A sheet steel button box hangs on the front of a machine. We need the piece on its top that fastens the box to the post behind the machine's skin.

Datum: the box's bottom edge at the skin, on the centre line of the post. Here the box top is 100 mm wide and slopes at 20 degrees, from 108 mm high at the skin to 72 mm at the front, 100 mm out. A start button with a 40 mm head sits on the slope. Its nearest point is 54 mm from the skin, and it rises to 112 mm. The post takes one M6 screw, driven from the front. To one side the box goes on, 115 mm high, right against this piece. There two M5 screws from behind the skin, 17 mm up, keep the box from turning on the M6.

An operator may lean on the button with 200 N, about 75 mm out from the skin. The box is 2 mm mild steel, welded and painted as one. Two per machine, 80 a year.

The piece is welded to the box and painted with it, so it is the same 2 mm DC01 sheet, laser-cut and folded into a roof, two cheeks and a back flange.

The cheeks are cut at 20 degrees to stand on the slope, and the hood is 100 mm wide to match the box top. It reaches 50 mm out, which leaves 4 mm to the button.

The screw decides the height. Its 7 mm hole is in the back flange, 128 mm up, so a driver passes over the button, which ends at 112 mm. The roof is at 145 mm and the flange hangs 36 mm down from it, ending just above the slope.

Leaning on the button tips the box about its bottom edge: 200 x 75/128 is about 120 N of pull on the screw, little for M6 in 2 mm sheet. The corner seams are welded and ground before powder coating.

The part in CadQuery (millimetres):

```python
"""Hood."""

import math

import cadquery as cq

SHEET = 2
BEND = 2
FOLD = SHEET + BEND
BOX_DEEP = 100
HOOD_W, HOOD_H, HOOD_DEEP, HOOD_SCREW_Z, SLOPE_Z, SLOPE = 100, 145, 50, 128, 72, 20

w = HOOD_W / 2

# Top and side walls, bent from one sheet
hood = (
    cq.Workplane("XZ", origin=(0, -FOLD, 0))
    .polyline([
        (w, SLOPE_Z),
        (w, HOOD_H),
        (-w, HOOD_H),
        (-w, SLOPE_Z),
        (-w + SHEET, SLOPE_Z),
        (-w + SHEET, HOOD_H - SHEET),
        (w - SHEET, HOOD_H - SHEET),
        (w - SHEET, SLOPE_Z),
    ])
    .close()
    .extrude(HOOD_DEEP - FOLD)
    .edges("|Y").edges(">>Z[-2]").fillet(BEND)
    .edges("|Y").edges(">Z").fillet(FOLD)
)

# Sloped lower edge of the side walls
below_slope = (
    cq.Workplane("YZ")
    .polyline([
        (-BOX_DEEP, SLOPE_Z),
        (0, SLOPE_Z),
        (0, SLOPE_Z + BOX_DEEP * math.tan(math.radians(SLOPE))),
    ])
    .close()
    .extrude(HOOD_W, both=True)
)
hood = hood.cut(below_slope)

# Back flange, bent down from the top
back = (
    cq.Workplane("YZ")
    .polyline([
        (0, HOOD_H - 36),
        (0, HOOD_H),
        (-HOOD_DEEP, HOOD_H),
        (-HOOD_DEEP, HOOD_H - SHEET),
        (-SHEET, HOOD_H - SHEET),
        (-SHEET, HOOD_H - 36),
    ])
    .close()
    .extrude(w - FOLD, both=True)
    .edges("|X").edges(">>Z[-2]").edges(">Y").fillet(BEND)
    .edges("|X").edges(">Z").edges(">Y").fillet(FOLD)
)
hood = hood.union(back)

# Screw hole
screw_hole = cq.Workplane("XZ").center(0, HOOD_SCREW_Z).circle(7 / 2).extrude(SHEET)
hood = hood.cut(screw_hole)

result = hood
```
